In a palm-sized walking toy, this gear takes the drive from a motor's worm and hands it to two crank gears. It makes one turn for 16 of the motor's, at about 2,250 rpm, and sees 1.9 mN m at stall.

All heights are from its underside. It runs on a fixed 1 mm steel pin. Round the pin stands a boss 2.8 mm across, whose top at 1.05 carries the gear. A ceiling lies at 4.5.

The worm is acetal, one-start, module 0.4, with a pitch diameter of 3.4 mm and a lead angle of 6.7°. Its thread is 0.1 mm thinner than standard. Its axis lies level at height 3.35, 4.9 mm from the pin. The cranks are acetal too, with 22 teeth, 20° pressure angle, at 7.6 mm centres and heights 0 to 1.55.

200,000 a year; the gearbox gets a little grease at assembly.

The worm works high up and the cranks low down, so I make one tall gear of 16 teeth instead of two stacked ones. The same straight teeth run through its full 4.35 mm, and the mould opens straight along the axis. The worm crosses straight teeth at a slight skew; its thinner thread gives room for that.

The material is nylon, against acetal on both meshes. At stall the tooth load is 1.9/3.2 = 0.6 N, or about 3 MPa over the 1.55 mm that the cranks use.

A recess 3.1 mm wide and 1.05 deep drops over the boss, and its roof is the thrust face. That leaves 1.15 mm of wall to the tooth roots, except at the shallow pit for the moulding gate. Above it a 1.1 mm bore runs on the pin for more than 3 mm, which keeps the gear upright against the worm's push. A cone leads the pin into the bore. The top stays 0.15 mm below the ceiling.

The model, in build123d:

```python
"""Worm wheel. Its upper half meshes with the worm, its lower half with two cranks.

The underside is at z = 0. CEILING, GEAR_W and AXLE_SEAT_W are heights w, counted from 1.15 below it.
"""

import math
from build123d import *

CEILING = 5.65  # w of the ceiling over the gear
RIM = 6.7  # long enough to cut the bore right through
LEAD_IN = 0.2  # the chamfer at the mouth of a hole
MODULE = 0.4
PRESSURE_ANGLE = 20
THINNING = 0.06  # off each tooth, for backlash
WHEEL_TEETH = 16  # of this gear
LEAD = math.pi * MODULE
GEAR_W = 1.15  # w of the gear's underside
END_PLAY = 0.15  # under the ceiling
RUN = 0.1  # a bore is so much larger than what it turns on
SEAT_D = 2.8
GATE_PIT = (1.2, 0.3)  # across and deep: the gate is sunk, so that its stub does not stand out below
GATE_R = 1.9
AXLE_SEAT_W = 2.2  # an axle's boss reaches up into its gear, and is its thrust seat
AXLE_RECESS_D = SEAT_D + 0.3
PIN_D = 1.0
PIN_RUN = PIN_D + RUN
UP = (Align.CENTER, Align.CENTER, Align.MIN)


def gear_outline(teeth):
    """An involute spur gear with a tooth on +x."""
    pitch, angle = MODULE * teeth / 2, math.radians(PRESSURE_ANGLE)
    base, tip, root = pitch * math.cos(angle), pitch + MODULE, pitch - 1.25 * MODULE

    def flank(radius, side):
        roll = math.acos(base / max(radius, base))
        half = (LEAD / 2 - THINNING) / (2 * pitch) + math.tan(angle) - angle - math.tan(roll) + roll
        return Vector(radius, 0).rotate(Axis.Z, side * math.degrees(half))

    with BuildSketch() as gear:
        with BuildLine():
            for k in range(teeth):
                at = lambda radius, side, tooth=k: flank(radius, side).rotate(Axis.Z, tooth * 360 / teeth)
                Polyline(at(root, 1, k - 1), at(root, -1), at(base, -1))
                ThreePointArc(at(base, -1), at((base + tip) / 2, -1), at(tip, -1))
                Line(at(tip, -1), at(tip, 1))
                ThreePointArc(at(tip, 1), at((base + tip) / 2, 1), at(base, 1))
                Line(at(base, 1), at(root, 1))
        make_face()
    return gear.sketch


def gate_pit():
    """In the underside, at the edge of the recess."""
    with BuildPart() as pit:
        with Locations((0, GATE_R)):
            Cylinder(GATE_PIT[0] / 2, GATE_PIT[1], align=UP)
    return pit.part


def axle_recess():
    """In the underside, for the boss round the pin; a lead-in takes it on to the bore."""
    with BuildPart() as recess:
        Cylinder(AXLE_RECESS_D / 2, AXLE_SEAT_W - GEAR_W, align=UP)
        with Locations((0, 0, AXLE_SEAT_W - GEAR_W)):
            Cone(PIN_RUN / 2 + LEAD_IN, PIN_RUN / 2, LEAD_IN, align=UP)
    return recess.part


with BuildPart() as wheel:
    extrude(gear_outline(WHEEL_TEETH), amount=CEILING - END_PLAY - GEAR_W)
    Cylinder(PIN_RUN / 2, RIM, align=UP, mode=Mode.SUBTRACT)
    add([axle_recess(), gate_pit()], mode=Mode.SUBTRACT)

result = wheel.part
```
